A free-standing control console for a test machine needs its front, desk and top. It closes the space between two side walls 307 mm apart, from a floor 70 mm above the ground to a back wall about 1,030 mm high. The desk slopes at 35° for a standing operator, with the screen's centre about 960 mm up. The desk carries a cover plate of 265 x 240 mm on four M4 screws at 245 x 220. From the plate's centre, a screen needs a 192 x 138 opening 33 mm up the slope, and two 22.5 mm controls sit 55 mm left, 84 down and 55 right, 82 down. A 22.5 mm lamp stands on top. Switchgear and its rack take up 222 mm forward of the back wall, between heights of 200 and 780 mm. Forty a year.

One sheet can make front, desk and top, which leaves no seam where the operator's hands rest. I use 1.5 mm DC01, laser-cut with all its openings while flat, then bent four times and welded between the side walls.

From the floor the front rises 320 mm ahead of the back wall. At 565 mm it steps out at 45° to 372. That brings the desk towards the operator, while the lower part stays back and leaves room for the operator's feet.

The desk starts at 855 mm and climbs at 35° to the top at 1,030. Its slope is 305 mm long, and about 283 of that stays flat between the bends, enough for the 240 mm cover plate. All bends have a 25 mm inside radius, so there is no sharp edge to lean on. The lamp's hole is 45 mm from the back wall. The sheet is powder coated after welding.

The model, in OpenSCAD:

```openscad
// Console front.

$fn = 96;
eps = 0.01;

CONSOLE_W = 310;
CONSOLE_D = 320;
CONSOLE_BROW = 52;
CONSOLE_H = 1030;
STEP_Z = 565;
KNEE_Z = 855;
SLOPE = 35;
CONSOLE_R = 25;
SKIN = 1.5;
CONSOLE_IN = CONSOLE_W - 2 * SKIN;
CONSOLE_Z = 70;
FASCIA_UP = 157;
FASCIA_PITCH = [245, 220];
SCREEN_CUT = [192, 138];
SCREEN_AT = [0, 33];
STOP_BUTTON_AT = [-55, -84];
ISOLATOR_AT = [55, -82];
LAMP_Y = -45;
BUTTON_HOLE = 22.5;  // IEC 60947-5-1
CLEAR_M4 = 4.5;
SIDES = [-1, 1];
BEND_STEPS = 16;

SLOPE_RUN = (CONSOLE_H - KNEE_Z) / tan(SLOPE);
BROW_Y = -CONSOLE_D - CONSOLE_BROW;
CONSOLE_RUN = [
    [-CONSOLE_D, CONSOLE_Z],
    [-CONSOLE_D, STEP_Z],
    [BROW_Y, STEP_Z + CONSOLE_BROW],
    [BROW_Y, KNEE_Z],
    [BROW_Y + SLOPE_RUN, CONSOLE_H],
    [0, CONSOLE_H]
];

function grid(pitch) = [for (i = SIDES, j = SIDES) [i * pitch.x / 2, j * pitch.y / 2]];

function unit(v) = v / norm(v);
function right(v) = [v.y, -v.x];

// The arc round corner p, from direction a to direction b, on the line that lies "aside" to the right of the run.
function bend(p, a, b, thickness, radius, aside) =
    let (
        angle = atan2(cross(a, b), a * b),
        turn = sign(angle),
        r = turn < 0 ? radius + thickness : radius,
        centre = p - a * r * tan(abs(angle) / 2) - turn * r * right(a),
        heading = atan2(a.y, a.x)
    )
    [for (i = [0 : BEND_STEPS])
        let (h = heading + angle * i / BEND_STEPS)
        centre + turn * (r + turn * aside) * [sin(h), -cos(h)]];

// One face of the bent sheet, from end to end.
function face(points, thickness, radius, aside) =
    let (
        n = len(points),
        runs = [for (i = [0 : n - 2]) unit(points[i + 1] - points[i])]
    )
    concat(
        [points[0] + aside * right(runs[0])],
        [for (k = [1 : n - 2])
            each bend(points[k], runs[k - 1], runs[k], thickness, radius, aside)],
        [points[n - 1] + aside * right(runs[n - 2])]
    );

// The section of a sheet that lies to the right of a run of points, bent with that inside radius.
module strip(points, thickness, radius) {
    outer = face(points, thickness, radius, 0);
    inner = face(points, thickness, radius, thickness);
    polygon(concat(outer, [for (i = [len(inner) - 1 : -1 : 0]) inner[i]]));
}

module drill(spots, d, depth) {
    for (p = spots)
        translate([p.x, p.y, -depth - eps])
            cylinder(d = d, h = depth + 2 * eps);
}

// Puts the origin at the middle of the fascia's underside.
module desk() {
    translate([0, BROW_Y, KNEE_Z])
        rotate([SLOPE, 0, 0])
            translate([0, FASCIA_UP, 0])
                children();
}

module desk_cutouts(depth) {
    translate([SCREEN_AT.x, SCREEN_AT.y, -depth / 2])
        cube([SCREEN_CUT.x, SCREEN_CUT.y, depth + 2 * eps], center = true);
    drill([STOP_BUTTON_AT, ISOLATOR_AT], BUTTON_HOLE, depth);
    drill(grid(FASCIA_PITCH), CLEAR_M4, depth);
}

module front() {
    difference() {
        rotate([90, 0, 90])
            linear_extrude(height = CONSOLE_IN, center = true)
                strip(CONSOLE_RUN, SKIN, CONSOLE_R);
        desk() desk_cutouts(SKIN);
        translate([0, 0, CONSOLE_H])
            drill([[0, LAMP_Y]], BUTTON_HOLE, SKIN);
    }
}

front();
```
